The visible front frame of a portrait touchscreen on a public robot. Datum: centre of the frame's front face; y up the screen, z toward the user.

- Touch glass 296 × 538 × 2 mm, taped to the frame from behind; front surface at z = −3. At least 286 × 528 must stay visible.
- The display behind the glass takes the 30 N of a finger.
- A rear housing meets the frame at z = −18: 334 × 582 outside, 22 mm corner radius. It has screw holes at x = ±156, y = ±86 and ±258.
- A microphone strip stands on the top edge at z = −11: two 2.9 mm screws 120 apart, and a 4 mm lead between them.
- No screws on the front; no sharp edges for hands.
- Wiped daily; 600 a year.

The display takes the finger's push, so the frame only has to hold the glass, close the housing and look right. I mould it in ABS, 3 mm thick, and paint it.

The 288 × 530 mm window leaves a lap of nearly 4 mm round the glass for the tape. The outer front edge is rounded to 4.5 mm for hands. The window's front edge has a 1 mm radius all round: left plain, it would be a sharp corner 3 mm above the glass, just where fingers slide across the screen, and so miss the brief. The radius ends 2 mm above the glass, so the lap behind it stays whole; the mould's halves meet at its foot. The sides have 1° of draft so that the frame leaves the mould toward the front.

Eight bosses run from the rear rim to the front wall, cored for 2.9 mm thread-forming screws driven from behind. They clear the glass's edge by more than 4 mm, so the glass drops straight in.

The top edge gets two 3.4 mm screw holes and a 6 mm hole for the lead. They lie across the mould's opening direction, so they are drilled in a jig afterwards; at 600 a year that saves a slide in the tool.

The model, in CadQuery:

```python
"""Screen bezel."""

import math
import cadquery as cq

SIDES = (1, -1)
WALL = 3
DRAFT = 1
CLEAR = {2.2: 2.6, 2.9: 3.4, 3: 3.4, 4: 4.5, 4.2: 4.8, 5: 5.5, 6: 6.6, 8: 9}
PILOT = {2.2: 1.7, 2.9: 2.3, 4.2: 3.3}
SLOT_DRAFT = 0.6
SCREEN_W = 334
SCREEN_H = 582
SCREEN_R = 22
BEZEL_DEEP = 18
GLASS_W = 288
GLASS_H = 530
STRIP_Z = -11
STRIP_PITCH = 120
BEZEL_SCREWS = [(x * 156, y) for y in (-258, -86, 86, 258) for x in SIDES]


def post(at, d, length):
    """A drafted column that starts d across and grows along Z."""
    return cq.Workplane("XY", origin=at).circle(d / 2).extrude(length, taper=-DRAFT)


def pilot(at, screw, length):
    """The cored hole for a thread-forming screw; it narrows along Z."""
    return cq.Workplane("XY", origin=at).circle(PILOT[screw] / 2).extrude(length, taper=SLOT_DRAFT)


def boss(at, screw, length=60):
    """From its end to the wall."""
    return post(at, PILOT[screw] + 4.2, length).cut(pilot(at, screw, length))


def window(plane, wide, high, radius, length, draft=DRAFT):
    """A drafted opening that grows along the plane's Z."""
    outline = cq.Sketch().rect(wide, high).vertices().fillet(radius)
    return cq.Workplane(plane).placeSketch(outline).extrude(length, taper=-draft)


DOWN = cq.Plane((0, 0, 0), (1, 0, 0), (0, 0, -1))
STRIP_Y = SCREEN_H / 2
STRIP_HOLES = [(-STRIP_PITCH / 2, CLEAR[2.9]), (0, 6), (STRIP_PITCH / 2, CLEAR[2.9])]
STRIP = cq.Plane((0, STRIP_Y, STRIP_Z), (1, 0, 0), (0, math.cos(math.radians(DRAFT)), math.sin(math.radians(DRAFT))))


def bezel_window():
    return window(DOWN, GLASS_W, GLASS_H, 1.5, WALL + 1, 2)


rim = cq.Plane((0, 0, -BEZEL_DEEP), (1, 0, 0), (0, 0, 1))
grow = 2 * (BEZEL_DEEP + STRIP_Z) * math.tan(math.radians(DRAFT))

room = (
    window(rim, SCREEN_W + grow - 2 * WALL, SCREEN_H + grow - 2 * WALL, SCREEN_R - WALL, BEZEL_DEEP - WALL, -DRAFT)
    .faces(">Z")
    .edges()
    .fillet(1.5)
)
bezel = (
    window(rim, SCREEN_W + grow, SCREEN_H + grow, SCREEN_R, BEZEL_DEEP, -DRAFT)
    .faces(">Z")
    .edges()
    .fillet(4.5)
    .cut(room)
    .cut(bezel_window())
)

# Fingers slide across the window's front edge
front = cq.selectors.BoxSelector(
    (-GLASS_W / 2 - 1, -GLASS_H / 2 - 1, -0.1),
    (GLASS_W / 2 + 1, GLASS_H / 2 + 1, 0.1),
)
bezel = bezel.edges(front).fillet(1)

for x, y in BEZEL_SCREWS:
    bezel = bezel.union(boss((x, y, -BEZEL_DEEP), 2.9, BEZEL_DEEP - 2))

for x, d in STRIP_HOLES:
    hole = cq.Workplane(STRIP).workplane(offset=1).center(x, 0).circle(d / 2).extrude(-(WALL + 2))
    bezel = bezel.cut(hole)

result = bezel
```
